A small indoor quadcopter, built 100 times a year, needs an upper deck that closes its frame, locates four ducts and acts as a bumper. In millimetres from the middle, front at −y: duct spigots 80.8 across at (±49.5, ±49.5), ducts 81.8 below them; M3 frame screws at (±81, ±81), (±49.5, 0), (0, −67), (0, 60.5); tabs of 1 mm panels, 4 long at (±10, −90.3), (±10, −80.3), (±12.6, −88.5), (±28.4, −88.5) and 11 long at (±46, 0); 2 mm pegs at (±8, 64.2); three M2 cap screws at radius 26.6 about (0, −3), one straight ahead; four M2 at (±11, 3 ± 8); a grommet for a 10 hole at (4.5, −16); a 7 x 5.5 connector at (−3.5, 28). A payload on M3 screws at (1.5, −41) and (1.5, −52.5) presses with 20 N, a hand on the cap with 70 N.

No motor hangs on this deck, so 1.6 mm FR4 is enough, routed to shape and painted. The hand's load comes down on a ring that passes within 5 mm of each duct below, so I check the payload. Taken as a cantilever from the frame screw at y −67, it gives 20 N x 20 mm = 400 N mm. The web there is 26 mm wide less the 3.2 mm hole, so the stress is about 41 MPa against 400.

Openings of 81 mm leave the duct spigots 0.1 mm all round. The rim outside them is 4.5 mm wide and stands 4.1 mm past the ducts, so a wall meets the plate first.

The deck comes down on all the panels at once, so each slot is 0.3 mm wider than its panel and 0.9 mm longer than its tab, which makes room for the cutter's round corners. The payload holes are 3.5 mm, a little free for M3.

CAD program (CadQuery, mm):

```python
"""Top plate."""

from math import cos, radians, sin, sqrt
import cadquery as cq

MOTOR_XY = 49.5  # a square with a diagonal of 140
TOP_T = 1.6
RIM_R = 45
OPENING_D = 81
CORNER_R = 28.5
WAIST_R = 6.5
TAIL_R = 14
CORNER_POST_XY = 81
FRONT_POST_Y = -67
REAR_POST_Y = 60.5
M2_CLEAR = 2.2
M3_CLEAR = 3.2
PAYLOAD_XY = (1.5, -46.75)
PAYLOAD_PITCH = 11.5
PAYLOAD_HOLE_D = 3.5
PANEL_T = 1
TAB_L = 4
SLOT_PLAY = 0.3  # takes the sheet's tolerance, the cutter's and two coats of paint
SLOT_RUNOUT = 0.9  # a slot is longer than its tab by its round corners
CUTTER_R = 0.55  # corners of slots
CHEEK_TABS_Y = [-90.3, -80.3]
SIDE_X = 46
SIDE_TAB_L = 11
CAP_Y = -3
CAP_LUGS = 3
CAP_SCREW_R = 26.6
CAMERA_W = 19  # micro camera case, M2 side holes
PRINT_PLAY = 0.3
LIGHT_X = 20.5
LIGHT_Y = -88.5
LIGHT_W = 19.8
MOUNT_Y = (52, 65.2)
MOUNT_WALL = 2
PEG_X = 8
NAV_Y = 3
NAV_HOLES = (22, 16)
GROMMET_XY = (4.5, -16)
GROMMET_HOLE_D = 10
SERVICE_XY = (-3.5, 28)
SERVICE_SIZE = (7, 5.5)
HALF = MOTOR_XY + RIM_R
CHEEK_X = (CAMERA_W + PANEL_T) / 2
LIGHT_TABS = [side * (LIGHT_W - TAB_L) / 2 for side in (-1, 1)]
PEG_Y = MOUNT_Y[1] - MOUNT_WALL / 2
POSTS = [(x * CORNER_POST_XY, y * CORNER_POST_XY) for x in (-1, 1) for y in (-1, 1)] + [(-MOTOR_XY, 0), (MOTOR_XY, 0), (0, FRONT_POST_Y)]
FRAME_SCREWS = POSTS + [(0, REAR_POST_Y)]
NAV_SCREWS = [(x * NAV_HOLES[0] / 2, NAV_Y + y * NAV_HOLES[1] / 2) for x in (-1, 1) for y in (-1, 1)]
PAYLOAD_HOLES = [(PAYLOAD_XY[0], PAYLOAD_XY[1] + side * PAYLOAD_PITCH / 2) for side in (-1, 1)]


def polar(radius, angle):
    return (radius * cos(radians(angle)), radius * sin(radians(angle)))


CAP_ARMS = [polar(CAP_SCREW_R, -90 + k * 360 / CAP_LUGS) for k in range(CAP_LUGS)]
CAP_HOLES = [(x, CAP_Y + y) for x, y in CAP_ARMS]


def slots(width, length, points):
    """Cutters for slots with round corners."""
    return cq.Workplane("XY").pushPoints(points).rect(width, length).extrude(TOP_T).edges("|Z").fillet(CUTTER_R)


def plate_blank():
    """The outline, the frame's screw holes and the slots for tabs and pegs."""
    front, rear = cq.Vector(MOTOR_XY, -MOTOR_XY), cq.Vector(MOTOR_XY, MOTOR_XY)
    waist = cq.Vector(MOTOR_XY + sqrt((RIM_R + WAIST_R) ** 2 - MOTOR_XY**2), 0)
    tail = cq.Vector(0, MOTOR_XY + sqrt((RIM_R + TAIL_R) ** 2 - MOTOR_XY**2))
    front_waist, rear_waist, rear_tail = (axis + (notch - axis).normalized() * RIM_R for axis, notch in ((front, waist), (rear, waist), (rear, tail)))
    slot_w = PANEL_T + SLOT_PLAY
    sides = (-1, 1)
    return (
        cq.Workplane("XY")
        .moveTo(0, -HALF)
        .lineTo(HALF - CORNER_R, -HALF)
        .radiusArc((HALF, -HALF + CORNER_R), -CORNER_R)
        .lineTo(HALF, -MOTOR_XY)
        .radiusArc(front_waist, -RIM_R)
        .radiusArc(rear_waist, WAIST_R)
        .radiusArc((HALF, MOTOR_XY), -RIM_R)
        .lineTo(HALF, HALF - CORNER_R)
        .radiusArc((HALF - CORNER_R, HALF), -CORNER_R)
        .lineTo(MOTOR_XY, HALF)
        .radiusArc(rear_tail, -RIM_R)
        .radiusArc((0, tail.y - TAIL_R), TAIL_R)
        .mirrorY()
        .extrude(TOP_T)
        .pushPoints(FRAME_SCREWS)
        .circle(M3_CLEAR / 2)
        .cutBlind(TOP_T)
        .cut(slots(slot_w, TAB_L + SLOT_RUNOUT, [(side * CHEEK_X, y) for side in sides for y in CHEEK_TABS_Y]))
        .cut(slots(TAB_L + SLOT_RUNOUT, slot_w, [(side * LIGHT_X + x, LIGHT_Y) for side in sides for x in LIGHT_TABS]))
        # a cheek's slot and a light's meet in an L
        .cut(slots(TAB_L, slot_w, [(side * (CHEEK_X + (TAB_L - slot_w) / 2), LIGHT_Y) for side in sides]))
        .cut(slots(slot_w, SIDE_TAB_L + SLOT_RUNOUT, [(side * SIDE_X, 0) for side in sides]))
        .cut(slots(MOUNT_WALL + 2 * PRINT_PLAY, MOUNT_WALL + 2 * PRINT_PLAY, [(side * PEG_X, PEG_Y) for side in sides]))
    )


plate = (
    plate_blank()
    .pushPoints([(x * MOTOR_XY, y * MOTOR_XY) for x in (-1, 1) for y in (-1, 1)])
    .circle(OPENING_D / 2)
    .cutBlind(TOP_T)
    .cut(slots(SERVICE_SIZE[0] + SLOT_PLAY, SERVICE_SIZE[1] + SLOT_PLAY, [SERVICE_XY]))
    .pushPoints(PAYLOAD_HOLES)
    .circle(PAYLOAD_HOLE_D / 2)
    .cutBlind(TOP_T)
    .pushPoints(CAP_HOLES + NAV_SCREWS)
    .circle(M2_CLEAR / 2)
    .cutBlind(TOP_T)
    .pushPoints([GROMMET_XY])
    .circle(GROMMET_HOLE_D / 2)
    .cutBlind(TOP_T)
)

result = plate
```
